Design the shaft on which a band saw's bow rises and sinks, through 37°, once per cut. Positions are along the shaft from the upright axis on which the saw swivels to its mitre.

- A fixed pedestal with a 40 mm bore runs from 170 to 325. Two M10 set screws enter it from above, at 205 and 290, and must keep the shaft from turning.
- The bow's two arms turn on 30208 taper bearings (bore 40), one with its outer face at 135 and the other at 360.
- Each bearing is set by a KM 8 locknut with its MB 8 tab washer, together 10.25 thick, outside it.

The shaft goes in from one end, once the bow hangs in place. Reckon with 8 kN, which one bearing may have to take alone. Grease and seals keep it clean. 150 a year.

Everything has to slide on from an end, so the shaft is one plain diameter from end to end. I turn it from C45 bar and grind it centreless to 39.985 mm. That small play lets it pass the pedestal, and lets the nuts push the bearing cones along to set the preload.

Strength isn't the limit. From the pedestal to a bearing's outer face is 35 mm, so 8,000 x 35 / 6,283 gives 45 N/mm² at most. The bearing's bore sets the diameter.

It runs from 123 to 372, which is 12 mm past each bearing and enough for washer and nut. Both ends are threaded M40 x 1.5 and have a slot 2.5 deep for the washer's tab, so the nuts can't creep as the bow rocks.

Two 12 mm flats, 1 mm deep, lie under the set screws. The screws stand on them and stop the shaft turning, and any burr they raise stays below the ground surface.

The part in build123d (millimetres):

```python
"""Hinge shaft. M40 x 1.5 at both ends; the pedestal's set screws stand on its flats. It lies along z, measured from the swivel's axis; x points up."""

import math
from build123d import *

PEDESTAL_SCREW_YS = (205, 290)
SCREW_FLAT_D = 12
SCREW_FLAT_R = 19
HINGE_ARM_YS = (135, 330)
HINGE_ARM_T = 30
HINGE_SHAFT_ENDS = (HINGE_ARM_YS[0] - 12, HINGE_ARM_YS[1] + HINGE_ARM_T + 12)
TAPER_40 = (40, 80, 19.75, 18, 16)
SLIP = 0.015
LOCKNUTS = {40: (1.5, 58, 9, 1.25, 6), 60: (2, 80, 11, 1.5, 8)}  # KM 8 and 12: pitch, outside, width, and their MB washer's thickness and slot
NUT_THREAD_L = 17
TAB_DEPTH = 2.5
X = Vector(1, 0, 0)
Z = Vector(0, 0, 1)
CUT = Mode.SUBTRACT


def corners(x0, x1, y0, y1, r=0):
    return [(x0, y0, r), (x1, y0, r), (x1, y1, r), (x0, y1, r)]


def centred(w, h, r=0, at=(0, 0)):
    return corners(at[0] - w / 2, at[0] + w / 2, at[1] - h / 2, at[1] + h / 2, r)


def sketch(points):
    """A face through corners (x, y) or (x, y, radius)."""
    spots, runs = [Vector(*p[:2]) for p in points], []
    for k, p in enumerate(points):
        here, r = spots[k], p[2] if len(p) > 2 else 0
        a, b = (spots[k - 1] - here).normalized(), (spots[(k + 1) % len(spots)] - here).normalized()
        half = math.radians(a.get_angle(b)) / 2
        runs.append([here + a * r / math.tan(half), here + (a + b).normalized() * (r / math.sin(half) - r), here + b * r / math.tan(half)] if r else [here])
    edges = []
    for run, following in zip(runs, runs[1:] + runs[:1]):
        if len(run) > 1:
            edges.append(Edge.make_three_point_arc(*run))
        if (following[0] - run[-1]).length > 1e-6:
            edges.append(Edge.make_line(run[-1], following[0]))
    return Face(Wire(edges))


def pad_x(points, x0, x1, mode=Mode.ADD):
    """Extrudes an outline in (y, z) from x0 to x1."""
    extrude(Plane.YZ.offset(x0) * sketch(points), x1 - x0, dir=X, mode=mode)


def turn(profile, mode=Mode.ADD):
    """Revolves an outline in (radius, z) about z."""
    revolve(Plane.XZ * sketch(profile), Axis.Z, mode=mode)


def stepped(z, steps, lead):
    """A profile in (radius, z) from z upward, steps as (diameter, z at its end), with a lead-in at both ends."""
    profile = []
    for d, end in steps:
        profile += [(d / 2, z), (d / 2, end)]
        z = end
    (r0, z0), (r1, z1) = profile[0], profile[-1]
    return [(r0 - lead, z0), (r0, z0 + abs(lead)), *profile[1:-1], (r1, z1 - abs(lead)), (r1 - lead, z1)]


def shaft(z, steps, lead=1, mode=Mode.ADD):
    turn([(0, z), *stepped(z, steps, lead), (0, steps[-1][1])], mode)


def boss(d, length, places, way=Z, mode=Mode.ADD):
    """Cylinders that start at places and run along way."""
    add([Solid.make_cylinder(d / 2, length, Plane(origin=Vector(*p), z_dir=way)) for p in places], mode=mode)


def drill(d, depth, places, way):
    boss(d, depth, places, way, CUT)


def tab_slot(d, end, way):
    """In a shaft's thread, for the tab of an MB washer."""
    wide = LOCKNUTS[d][-1]
    pad_x(centred(wide, 2 * NUT_THREAD_L + wide, wide / 2, (0, end + way)), d / 2 - TAB_DEPTH, d / 2 + 1, CUT)


d, (front, rear) = TAPER_40[0], HINGE_SHAFT_ENDS
with BuildPart() as axle:
    shaft(front, [(d - SLIP, rear)], 1.5)
    tab_slot(d, front, 1)
    tab_slot(d, rear, -1)
    drill(SCREW_FLAT_D, d, [(SCREW_FLAT_R, 0, y) for y in PEDESTAL_SCREW_YS], X)

result = axle.part
```
